The display of an energy meter is a glass module of 23 x 60 mm that weighs 12 g. It is soldered to its circuit board by one row of pins along a long edge, so the rest of it needs support. Two of these parts carry it, one towards each end.

- Gap between the board and the module's back: 3.5 mm.
- Pin row: 9.5 mm from the module's long centre line, reaching 6.7 mm either side of its middle.
- The module must stay in place when the meter is carried and handled, and the glass must not be strained.
- It goes on by hand, before the module is soldered.
- 100,000 a year.

Glass on a board wants a soft support, so this is a strip of self-adhesive foam, 3.5 mm thick to fill the gap. It sticks to both board and module and needs no clip or screw.

It is 20 mm long and lies across the 23 mm width of the module, which leaves 1.5 mm at each edge and supports the side away from the pins too. At 4 mm wide, a pair gives 2 x 20 x 4 = 160 mm² of adhesive for 12 g. Placed 22 mm either side of the middle, both strips stay well clear of the pin row.

A steel-rule die cuts it from sheet. The corners have a radius of 0.5 mm.

The part in build123d (millimetres):

```python
"""LCD spacer."""

from build123d import *

RIB_DRAFT = 0.5
SPACER = (20, 4)
SPACER_T = 3.5


def both(half):
    return -half, half


def block(x, y, z, mode=Mode.ADD, draft=RIB_DRAFT, r=0):
    """A block that spans x and y at z[0] and narrows by its draft towards z[1]."""
    plane = Plane((sum(x) / 2, sum(y) / 2, z[0]), (1, 0, 0), (0, 0, z[1] - z[0]))
    size = abs(x[1] - x[0]), abs(y[1] - y[0])
    with BuildSketch(plane) as plan:
        RectangleRounded(*size, r) if r else Rectangle(*size)
    return extrude(plan.sketch, abs(z[1] - z[0]), taper=draft, mode=mode)


with BuildPart() as spacer:
    block(both(SPACER[0] / 2), both(SPACER[1] / 2), (0, SPACER_T), draft=0, r=0.5)

result = spacer.part
```
